- Keeps tugs and bends of a servo's lead away from its solder joints.
- Datum: centre of the lead, in the outer face of the case's end wall; y outward.
- Lead: three cores, Ø1 each, side by side.
- Wall: 0.85 mm thick. Its notch is 4.2 mm wide, and closes to 1.8 mm high when the cover is screwed on.
- Inside, parts may reach to y −2; outside, to y 4. The case's underside is 3.7 mm below the lead.
- It is threaded on the lead before soldering, and laid into the open notch by hand.
- Dry use, with frequent handling.
- One per servo, 20,000 a year.

A soft part can fill the notch, grip the lead and bend with it, so this is one moulding in thermoplastic elastomer.

The neck is 4.2 mm wide and 2.2 mm high. Closing the notch to 1.8 mm squeezes it by 18%, which presses it onto the cores. Flanges of 6 × 3 mm on both sides of a 0.9 mm groove hold it in the wall against pull and push. The inner flange is 0.8 mm thick and the outer one 1.2 mm.

Outside, the neck runs on for 1.8 mm past the flange, so the lead doesn't bend sharply at the wall. The opening is a 3 × 1 mm slot that fits the three cores. The mould parts through the lead's plane, and a slide draws the slot.

The model, in build123d:

```python
"""Strain relief. The origin lies on the lead, in the outer face of the end wall."""

from build123d import *

CORE_D = 1
FLANGE_H, FLANGE_L, FLANGE_R, FLANGE_EDGE_R, TAIL_L = 3, 1.2, 0.6, 0.3, 1.8
NECK_H = 2.2
NECK_W, NECK_R, FLANGE_W, INNER_FLANGE_L, RELIEF_GROOVE = 4.2, 0.3, 6, 0.8, 0.9

with BuildPart() as relief:
    for y, length in ((0, FLANGE_L), (-RELIEF_GROOVE - INNER_FLANGE_L, INNER_FLANGE_L)):
        with BuildSketch(Plane.XZ.offset(-y)):
            RectangleRounded(FLANGE_W, FLANGE_H, FLANGE_R)
        extrude(amount=-length)
    fillet(relief.edges().group_by(Axis.Y)[-1], FLANGE_EDGE_R)
    with BuildSketch(Plane.XZ.offset(RELIEF_GROOVE)):
        RectangleRounded(NECK_W, NECK_H, NECK_R)
    extrude(amount=-(RELIEF_GROOVE + FLANGE_L + TAIL_L))
    with BuildSketch(Plane.XZ):
        SlotOverall(3 * CORE_D, CORE_D)
    extrude(amount=FLANGE_L + TAIL_L, both=True, mode=Mode.SUBTRACT)

result = relief.part
```
